A heavy glass pane in an oven door swivels by ±2° about an upright axis, so that it can settle flat on its gasket, and this pivot joins the 1.52 mm stainless steel 304 carrier on the pane's upper or lower edge to a sliding brass yoke. Measured outward from the carrier's face, the yoke begins at 4 mm and is 16 mm thick, with a reamed 8 mm bore right through, and up to two thrust washers of 8.1 × 14 × 1 mm lie before it. The yoke pushes sideways with up to 250 N, the lower pivot also passes on 175 N of weight through its washers, the place is warm and dry, and we need 600 a year.

The carrier's sheet is too thin to hold a pin by a hole alone, so the pivot has a broad foot: a collar 14 mm across and 2 mm high, welded to the sheet. It matches the washers' diameter and gives them a flat seat. With two washers, it fills the 4 mm to the yoke.

The pin is 7.94 mm thick, which leaves 0.06 mm in the bore: free to turn, with little rattle. The side force acts at the yoke's mid-thickness, 10 mm above the collar, and bends the pin with 250 × 10 / 49 mm³ = 51 MPa, well within what 304 bears.

It stands 17 mm above the collar and so ends 1 mm inside the yoke's far face. A 0.8 mm chamfer helps the fitter start the yoke.

All faces are round about one axis, so it is turned from bar. I chose 304 over free-cutting 303, whose sulphur can crack the weld.

CAD program (CadQuery, mm):

```python
"""Trunnion."""

import cadquery as cq

TRUNNION_D, TRUNNION_COLLAR, TRUNNION_L = 8, 2, 17

r, top = TRUNNION_D / 2 - 0.03, TRUNNION_COLLAR + TRUNNION_L
pin = (
    cq.Workplane("XY")
    .circle(7)
    .extrude(TRUNNION_COLLAR)
    .faces(">Z")
    .workplane()
    .circle(r)
    .extrude(TRUNNION_L)
    .faces(">Z")
    .chamfer(0.8)
)

result = pin
```
